- Hangs one folding landing leg of a survey drone under its lower deck plate.
- Datum: the plate's underside, and the inner pair of its screw holes. The holes lie 32 mm apart across the leg's plane, with a second pair 25 mm further out. M3 × 12 cap screws, with 5.5 mm heads, come from below and pass through the plate into a block above. The plate ends 5 mm beyond the outer pair.
- The leg turns on a 5 mm pin, 14 mm under the plate and 2 mm outward of the inner holes. The pin has 24 mm between head and clip.
- The leg's end is 16 mm wide, and its corners sweep a radius of 9.5 mm about the pin. It swings from 42° outward to nearly upright.
- Worst load: a hard landing levers the leg down on the pin with 610 N, away from the plate.
- 400 a year, used outdoors.

The landing doesn't push this bracket against the plate, it pulls it off. So I want the ears close to the screws and a base that can take the bending.

It is milled from 6061. The base is 35 by 40 mm and 3 mm thick, and two ears hang from it, 16.2 mm apart and 24 mm over their outsides. Each ear carries 305 N, and its middle stands 6 mm inside the screws' line. With about 18 mm of the base working, that bends it to some 70 MPa. The screw heads still clear the ears by 1.25 mm.

The ears are 3.9 mm thick, so the pin presses on them with 305 / (5 × 3.9) = 16 MPa. The pin lies 11 mm under the base, which lets the leg's corners swing past with 1.5 mm to spare.

Both ears are reamed in one pass, or the pin would bind.

The model, in CadQuery:

```python
"""Leg bracket. Heights count from midway between the drone's two deck plates, and x outward from the drone's centre:
the lower plate's underside lies at z = -20 and the inner pair of screw holes at x = 117."""

import cadquery as cq

SHEET = 2
DECK = 18  # half the room between the plates
WAIST = DECK + SHEET
M3_CLEAR = 3.4
BLOCK_IN = 112
BLOCK_W = 40
BLOCK_SCREWS = [(x, s * 16) for x in (117, 142) for s in (1, -1)]
PLATE_END = 147
EAR_R = 6
PIN_D = 5
FORK_GAP = 16.2
FORK_W = 24
LEG_PIVOT = (119, -34)
BRACKET_T = 3

base = -WAIST - BRACKET_T
pivot_x, pivot_z = LEG_PIVOT

plate = cq.Workplane("XY", origin=(BLOCK_IN, 0, base)).box(
    PLATE_END - BLOCK_IN, BLOCK_W, BRACKET_T, centered=(False, True, False)
)
ears = (
    cq.Workplane("XZ")
    .moveTo(pivot_x - EAR_R, base)
    .lineTo(pivot_x - EAR_R, pivot_z)
    .threePointArc((pivot_x, pivot_z - EAR_R), (pivot_x + EAR_R, pivot_z))
    .lineTo(pivot_x + EAR_R, base)
    .close()
    .moveTo(pivot_x, pivot_z)
    .circle(PIN_D / 2)
    .extrude(FORK_W / 2, both=True)
)
gap = cq.Workplane("XY", origin=(BLOCK_IN, 0, base)).box(
    PLATE_END - BLOCK_IN, FORK_GAP, base - pivot_z + EAR_R, centered=(False, True, False)
).translate((0, 0, pivot_z - EAR_R - base))

bracket = (
    plate.union(ears.cut(gap))
    .faces(">Z")
    .workplane(origin=(0, 0, -WAIST))
    .pushPoints(BLOCK_SCREWS)
    .hole(M3_CLEAR, BRACKET_T)
)

result = bracket
```
